A glove's table controller has its hose socket on the front, on the seam between two shells. This plate fills the opening there and carries the socket.

Datum: the socket's axis at the front face. That face curves sideways with a radius of 240 mm and falls back 0.5 mm at the opening's top and bottom. The opening is 15.2 mm high and 51.6 mm wide, 50.8 mm at top and bottom, with 2.5 mm corners. The shell wall is 2.2 mm thick.

The socket is a 12 mm round that passes through the plate and ends 1.5 mm in front of the face. Behind, it has a 20 mm collar whose front lies 2.9 mm inside the face; plate and collar are joined there, with the shells' edges between them. Lifting the controller by its hose pulls with 6 N. The plate is in full view. 20,000 a year.

The plate has to hide the gap and trap the shells' edges, so it is a rim with a step behind it. It is moulded in ABS, parted along the curve of the rim.

The rim is 54 x 18 mm and 1.2 mm thick, 1.7 mm at its top and bottom edges. It follows the 240 mm curve and covers the opening's edge by at least 1.2 mm all round. With a back that curved only sideways, its top and bottom edges would stand about 0.7 mm off the shells, an open slit in full view. So the rim's back follows the face's fall up and down too, on a radius of 73 mm: it lies 0.4 mm further in level with the opening's top and bottom, and 0.55 mm at the rim's own edges, which leaves 0.1 to 0.2 mm of play there. The step, 50.7 x 14.9 mm, drops into the opening and ends flat, 2.9 mm inside the face, where it meets the socket's collar. A pull on the hose then goes from the collar into both shells, not through the thin rim.

The hole tapers from about 12.3 to 12.2 mm over the 12 mm socket. Two pockets in the back, 15.5 x 11.6 mm and 1.6 mm deep, thin the plate to about 1.4 to 2.4 mm, so that the visible face does not sink there. Alone, they would leave four solid corners round the hole, some 4 mm across and about 4 mm thick, and over these the face could sink. So each corner has a pocket of its own, 2 mm round and 1.6 mm deep, 6 mm sideways and 5.4 mm up or down from the socket's axis. It leaves 2.4 mm of plate in front of it, and walls of 0.9 to 1.2 mm toward the hole, the step's edge and the large pocket.

The model, in build123d:

```python
"""Port plate."""

from build123d import *

SIDE_R = 240
FALL_R = 73  # the curve of the rim's back, up and down
PLAY = 0.1
PORT_L, PORT_H, PORT_R, PORT_LAP, BEZEL_T = 54, 18, 4.5, 1.5, 1.2
SOCKET_D = 12
COLLAR_AT = 4.4


def port_plate_face(thick):
    """All that lies behind the case's front, grown by thick; z points out of the case."""
    with BuildPart() as room:
        with Locations((0, 0, -SIDE_R)):
            Cylinder(SIDE_R + thick, 120, rotation=(90, 0, 0))
    return room.part


with BuildPart() as plate:
    with BuildSketch(Plane.XY.offset(-3)):
        RectangleRounded(PORT_L, PORT_H, PORT_R)
    extrude(amount=6)
    with BuildSketch(Plane.XY.offset(-SIDE_R)):  # the rim's back follows the face sideways, and up and down
        with Locations((FALL_R - SIDE_R - 0.02, 0)):
            Circle(FALL_R)
    revolve(axis=Axis((0, 0, -SIDE_R), (0, 1, 0)), mode=Mode.SUBTRACT)
    with BuildSketch(Plane.XY.offset(-(COLLAR_AT - BEZEL_T - 0.3))):
        RectangleRounded(PORT_L - 2 * PORT_LAP - 0.3, PORT_H - 2 * PORT_LAP - 0.1, PORT_R - PORT_LAP)
    extrude(amount=6)
    add(port_plate_face(BEZEL_T), mode=Mode.INTERSECT)
    Cone(SOCKET_D / 2 + PLAY + 0.05, SOCKET_D / 2 + PLAY - 0.05, 8, mode=Mode.SUBTRACT)
    with BuildSketch(Plane.XY.offset(-3)):  # cored from behind
        with GridLocations(31.5, 0, 2, 1):
            RectangleRounded(15.5, PORT_H - 2 * PORT_LAP - 3.4, 1.5)
        with GridLocations(12, 10.8, 2, 2):  # the corners round the hole
            Circle(1)
    extrude(amount=1.7, mode=Mode.SUBTRACT)

result = plate.part
```
